- Closes one end of a levelling rod on a palletizing robot and holds the outer rings of its two taper roller bearings.
- Datum: the eye's machined face, mm.
- Eye: about 100 across, bore 68, four M6 threads 14 deep on an 82 circle.
- The outer ring's back lies 4 deep. A shim ring 55 × 68, 1 thick, comes between it and this piece and sets the preload.
- Inside turns a washer, 48 across, that stands 5 proud of the face.
- Bearing thrust up to 3 kN.
- Fresh grease must go in here from an ordinary gun, through an M6 nipple.
- Cardboard dust outside, 0 to 40 °C.
- 1,600 a year, as each robot has four such ends.

This is a round lid with a short spigot, so it is turned from 6061-T6. The arm has to carry it, and 3 kN over four M6 screws is only 750 N each.

The 67.95 mm spigot centres in the bore and reaches 3 mm deep, just onto the 1 mm shim. Spigot and recess are cut in one chucking, which keeps the pressing face true.

A 56 mm recess, 6.5 mm deep from the eye's face, clears the turning washer by 4 mm round its rim and 1.5 mm at its end. It also leaves the spigot as a ring that presses only where the shim lies.

The lid is 98 mm across and 11 thick. A 20 mm boss in the middle adds 3 mm of length to the nipple's thread, which opens straight into the grease space.

CAD program (build123d, mm):

```python
"""Eye cover."""

import math
from typing import NamedTuple
from build123d import *

COVER_SCREW_R = 41
SMALL_BEARING = (40, 68, 19, 14.5)  # ISO 355 32008: bore, outside, width, cup's width
SHIM = 1  # a pack of shim rings, picked at assembly, sets the preload of each pair of taper roller bearings
STOCK = 3
PITCH = {3: 0.5, 4: 0.7, 5: 0.8, 6: 1, 8: 1.25, 10: 1.5, 12: 1.75, 16: 2, 20: 2.5, 24: 2}


def polar(r, degrees):
    return r * math.cos(math.radians(degrees)), r * math.sin(math.radians(degrees))


def spun(profile):
    """A profile of (radius, z) revolved about z."""
    points = [p for k, p in enumerate(profile) if p != profile[k - 1]]
    return Solid.revolve(Face(Wire.make_polygon([(r, 0, z) for r, z in points])), 360, Axis.Z)


def spot(out, x=0.0, y=0.0, z=0.0):
    """A place on a face whose outward direction is out, such as "-Y"."""
    way = [0, 0, 0]
    way["XYZ".index(out[1])] = 1 if out[0] == "+" else -1
    return Plane((x, y, z), (0, 1, 0) if out[1] == "X" else (1, 0, 0), tuple(way)).location


def ring(place, r, count, start=0.0):
    return [place * Pos(*polar(r, start + 360 * k / count)) for k in range(count)]


class Holes(NamedTuple):
    """Holes at places: "drill", "tap", "ream", or "sink" for a flat-bottomed counterbore. depth is that of the full diameter."""
    places: list
    d: float
    depth: float
    kind: str = "drill"
    fine: float = 0
    countersink: float = 0  # diameter of a 90 degree mouth

    @property
    def pitch(self):
        return self.fine or PITCH.get(self.d, 0)

    @property
    def drill(self):
        return {"tap": round(self.d - self.pitch + 0.01, 1), "ream": self.d - 0.2}.get(self.kind, self.d)

    @property
    def drilled(self):
        return self.depth + {"tap": 3 * self.pitch, "ream": 0.6}.get(self.kind, 0)

    def cut(self):
        point, wall = 0 if self.kind == "sink" else 0.3 * self.drill, self.depth + 0.5 * (self.kind == "ream")
        r = self.countersink / 2
        mouth = [(r, STOCK), (r, 0), (self.d / 2, self.d / 2 - r)] if r else [(self.d / 2, STOCK)]
        hole = spun([(0, STOCK), *mouth, (self.d / 2, -wall), (self.drill / 2, -wall), (self.drill / 2, -self.drilled), (0, -self.drilled - point)])
        return [p * hole for p in self.places]


def machine(features):
    """Takes the machined features out of the part that is being built."""
    if features:
        add([tool for feature in features.values() for tool in feature.cut()], mode=Mode.SUBTRACT)


class Turned(NamedTuple):
    """A turned piece from z = start upward: outside and bore are (diameter, z where it ends); every edge has a lead-in."""
    start: float
    outside: tuple
    bore: tuple = ()
    holes: dict = {}
    lead: float = 0.6

    def steps(self, sizes, way):
        """The (radius, z) points of the outside (way 1) or the bore (way -1), from the bottom up."""
        points, z, c = [], self.start, self.lead
        for k, (d, to) in enumerate(sizes):
            r = d / 2
            free_below = d and (k == 0 or way * (d - sizes[k - 1][0]) > 2 * c)
            free_above = d and (k == len(sizes) - 1 or way * (d - sizes[k + 1][0]) > 2 * c)
            points += [(r - way * c, z), (r, z + c)] if free_below else [(r, z)]
            points += [(r, to - c), (r - way * c, to)] if free_above else [(r, to)]
            z = to
        return points

    def profile(self):
        return self.steps(self.outside, 1) + self.steps(self.bore or ((0, self.outside[-1][1]),), -1)[::-1]


def nipple_thread(z):
    return {"nipple thread": Holes([spot("+Z", z=z)], 6, 15, "tap")}


EYE_COVER = Turned(SHIM - 4, ((SMALL_BEARING[1] - 0.05, 0), (98, 11), (20, 14)), ((56, 6.5), (0, 14)), {"screw holes": Holes(ring(spot("+Z", z=11), COVER_SCREW_R, 4, 45), 6.6, 11)} | nipple_thread(14))


def point(frame, x=0.0, y=0.0, z=0.0):
    return [round(v, 4) for v in (frame * Pos(x, y, z)).position]


piece = EYE_COVER

with BuildPart() as part:
    with BuildSketch(Plane.XZ):
        Polygon(*piece.profile(), align=None)
    revolve(axis=Axis.Z)
    machine(piece.holes)

result = part.part
```
